- One of four feet under the motor cups of a 112 g indoor quadcopter. It stands on polished floors and softens landings.
- Datum: the cup's axis, z up from the floor. The cup's flat underside is at z = 10 and is 11.2 across.
- A hollow spigot hangs from it to z = 5.5: 7.2 across at its root, with a slight bead of 7.2 near its end and a 6.9 neck above the bead.
- A cage clips on from outside. Its stop, 2.4 wide, reaches in to 4.8 from the axis on the outboard side, with its top at z = 8.6. The foot must give it something to catch under.
- Someone may press on the motor with 20 N while the aircraft stands.
- Fitted by hand, without glue. 80,000 a year.

Grip, softness and a glueless fit all point to a rubbery material, so the foot is moulded in TPE and stretched over the spigot. The socket is 6.6 to 6.7 mm across, against 7.2 at the bead, so it closes into the neck and holds.

The outside tapers from 10.8 mm under the cup to 8.4 at the sole, which also lets it leave the mould. The sole is 1.5 mm thick with a rounded edge. Above it the socket is hollow up to the spigot's end, so the sole can give a little on landing.

On the outboard side a flat is cut up to z = 8.8. The full-width collar left above it gives the cage's stop an edge to catch under, with 0.2 mm to spare. The core that forms the socket pulls straight out of the top.

CAD program (OpenSCAD, mm):

```openscad
// Foot.

$fn = 96;

CUP_Z = 10;
SPIGOT_D = 7.2;
SPIGOT_L = 4.5;
FOOT_D = 10.8;
FOOT_SOLE = 8.4;
FOOT_FLAT = 0.5;
FOOT_COLLAR = 8.8;
FOOT_FILLET = 0.8;
eps = 0.01;


// Cone with a rounded sole edge
module body() {
    slope = (FOOT_D - FOOT_SOLE) / 2 / CUP_Z;
    fillet_x = FOOT_SOLE / 2 + FOOT_FILLET * (slope - sqrt(1 + slope * slope));
    rotate_extrude()
        hull() {
            polygon([[0, 0], [fillet_x, 0], [FOOT_D / 2, CUP_Z], [0, CUP_Z]]);
            translate([fillet_x, FOOT_FILLET])
                circle(FOOT_FILLET);
        }
}

// Flat on the +x side, below the collar
module flat() {
    rotate([90, 0, 0])
        linear_extrude(10, center = true)
            polygon([
                [FOOT_SOLE / 2 - FOOT_FLAT, 0],
                [FOOT_SOLE / 2 - FOOT_FLAT, -eps],
                [9, -eps],
                [9, FOOT_COLLAR],
                [FOOT_D / 2 - FOOT_FLAT - 0.15, FOOT_COLLAR]
            ]);
}

// socket, 0.3 tight on the spigot's neck and 0.6 on its bead
module socket() {
    rotate_extrude()
        polygon([
            [0, 1.5],
            [2.4, 1.5],
            [SPIGOT_D / 2 - 0.6, CUP_Z - SPIGOT_L - 0.2],
            [SPIGOT_D / 2 - 0.3, CUP_Z - SPIGOT_L - 0.2],
            [SPIGOT_D / 2 - 0.24, CUP_Z - 0.5],
            [SPIGOT_D / 2 + 0.3, CUP_Z],
            [SPIGOT_D / 2 + 0.3, CUP_Z + eps],
            [0, CUP_Z + eps]
        ]);
}

module foot() {
    difference() {
        body();
        flat();
        socket();
    }
}

foot();
```
